Hub for the front idler of a rubber-tracked machine: it carries a steel disc, and the track runs on the disc's rim. 600 a year.

Sizes are from the disc's middle plane. The disc is 12 mm thick and centred there. Two sealed 6204 bearings (20 × 47 × 14 mm) have their outer faces 20 mm to each side. Between them the fixed axle is 25 mm in diameter; outside them are 28 mm spacers. The fork's inner faces stand 36 mm to each side. The track's guide horns pass beside the disc, with their tips at 60 mm radius.

The track pulls with up to 3.7 kN in a constant direction while the hub turns at up to 180 rpm, in mud and water.

The load stands still and the hub turns, so the outer rings must be tight in it. The seats are 46.976 mm for a 47 mm ring. They are bored after the disc is welded on, because welding would pull them out of round. The hub is turned from S355, which welds well.

Shoulders 6 mm from the middle locate both bearings. The 40 mm bore between them clears the axle's 25 mm collar. The outside is 70 mm, which leaves 11.5 mm of wall over the seats and 25 mm to the horns' tips.

A collar 74 mm in diameter and 3 mm thick stands 6 mm to one side of the middle. The disc is pushed against it, so it is centred before welding. The hub is 64 mm long and stops 4 mm short of the fork at each end. Its 50 mm mouths leave the spacers free.

The model, in build123d:

```python
"""Idler hub."""

from math import acos, dist, tan
from build123d import *

IDLER_HALF = 32
IDLER_SEAT = 20
IDLER_HUB_D = 70
SPOOL_BORE = 40
SPROCKET_T = 12
B6204 = (20, 28.6, 47, 14)


def corners(points):
    """Points (u, v), (u, v, "C", chamfer) or (u, v, "R", radius) as a path of (point, radius of the arc that ends there; + turns left)."""
    path = []
    for k, (u, v, *kind) in enumerate(points):
        if not kind:
            path.append(((u, v), 0))
            continue
        here = Vector(u, v)
        a, b = [(Vector(*points[n][:2]) - here).normalized() for n in (k - 1, (k + 1) % len(points))]
        back = kind[1] if kind[0] == "C" else kind[1] / tan(acos(a.dot(b)) / 2)
        radius = 0 if kind[0] == "C" else kind[1] * (1 if b.cross(a).Z > 0 else -1)
        path += [(tuple(here + a * back)[:2], 0), (tuple(here + b * back)[:2], radius)]
    return path


def outline(points):
    """The sketch inside such points."""
    path = corners(points)
    if sum(a[0] * b[1] - a[1] * b[0] for (a, _), (b, _) in zip(path, path[1:] + path[:1])) < 0:
        path = corners(points[::-1])
    with BuildSketch() as sketch:
        with BuildLine():
            for (a, _), (b, radius) in zip(path, path[1:] + path[:1]):
                if dist(a, b) > 1e-6:
                    RadiusArc(a, b, -radius) if radius else Line(a, b)
        make_face()
    return sketch.sketch


def spin(profile, at=Location(), mode=Mode.ADD):
    """A profile of (r, z) revolved about z."""
    add(at * Solid.revolve((Plane.XZ * outline(profile)).face(), 360, Axis.Z), mode=mode)


def both_ends(half):
    return half + [(r, -z, *corner) for r, z, *corner in half[::-1]]


IDLER_SEAT_D = B6204[2] - 0.024
IDLER_BORE = [(SPOOL_BORE / 2, IDLER_SEAT - B6204[3]), (IDLER_SEAT_D / 2, IDLER_SEAT - B6204[3]), (IDLER_SEAT_D / 2, IDLER_SEAT), (25, IDLER_SEAT + 2), (25, IDLER_HALF, "C", 1), (IDLER_HUB_D / 2, IDLER_HALF, "C", 1.5)]
IDLER_COLLAR = (-SPROCKET_T / 2, -SPROCKET_T / 2 - 3)  # the disc stops on it
IDLER_HUB = both_ends(IDLER_BORE)
IDLER_HUB[len(IDLER_BORE):len(IDLER_BORE)] = [(IDLER_HUB_D / 2, IDLER_COLLAR[0]), *[(IDLER_HUB_D / 2 + 2, z) for z in IDLER_COLLAR], (IDLER_HUB_D / 2, IDLER_COLLAR[1])]

with BuildPart() as part:
    spin(IDLER_HUB)

result = part.part
```
